This is the pressure body of a coolant filter that lies on its side, with a removable element drawn out at the front.
- Datum: the front face of the rear end ring, to which the body is welded.
- Element: two guide rims of 258 mm diameter, needing 1 to 1.5 mm of play all round. It reaches 698 mm forward of the datum and needs 2 mm of end float under the lid.
- A flange ring, 40 mm long, is welded to the front end and carries the lid.
- Inlet: a 152.4 mm tube from below, its axis 108 mm forward of the datum, welded in flush with the bore.
- The body is strapped to a beam 612 mm forward of the datum.
- 25% propylene glycol at 10 bar, tested at 15.
- 600 a year.

The rims want a bore between 260 and 261 mm. NPS 10 schedule 20 pipe in 316, 273.05 × 6.35 mm, has 260.35, but only nominally: a wall 12.5% thin, which is within the usual pipe tolerance, opens the bore to 261.9 mm, and outside diameter and roundness vary too. So the pipe is ordered with its bore held to 260 to 261 mm, and gauged along its whole length before sawing. A tight piece can be bored out; a wide one goes back. The length is 698 + 2 − 40 = 660 mm.

The inlet hole is 152.8 mm, which gives the tube 0.2 mm all round for welding. It cuts deep into the pipe, so I check what metal is left. At 10 bar and 115 MPa the wall need only be 1.2 mm, and the hole removes 1.2 × 152.8 = 180 mm² of that. The spare wall on the hole's front side alone offers 76 × 5.15 = 390 mm². Hoop stress away from the hole is 21 MPa.

The hole's edge stays 31.6 mm from the rear end, clear of the ring's weld. The strap needs only the plain pipe. The piece is sawn, the hole milled, and the whole body passivated after welding.

The model, in CadQuery:

```python
"""Filter shell, stood on its rear end: z runs forward from the datum, and +x points down, to the inlet."""

import cadquery as cq

TUBE = 152.4
FERRULE = 22
SUCTION = 160
SHELL, SHELL_WALL, SHELL_LONG = 273.05, 6.35, 660  # NPS 10 schedule 20
HEAD = 30
NOZZLE_AT = SUCTION - FERRULE - HEAD
NOZZLE_HOLE = TUBE + 0.4


def ring(outer, inner, length):
    return cq.Workplane("XY").circle(outer / 2).circle(inner / 2).extrude(length)


nozzle_hole = (
    cq.Workplane("YZ", origin=(0, 0, NOZZLE_AT))
    .circle(NOZZLE_HOLE / 2)
    .extrude(SHELL)
)

result = ring(SHELL, SHELL - 2 * SHELL_WALL, SHELL_LONG).cut(nozzle_hole)
```
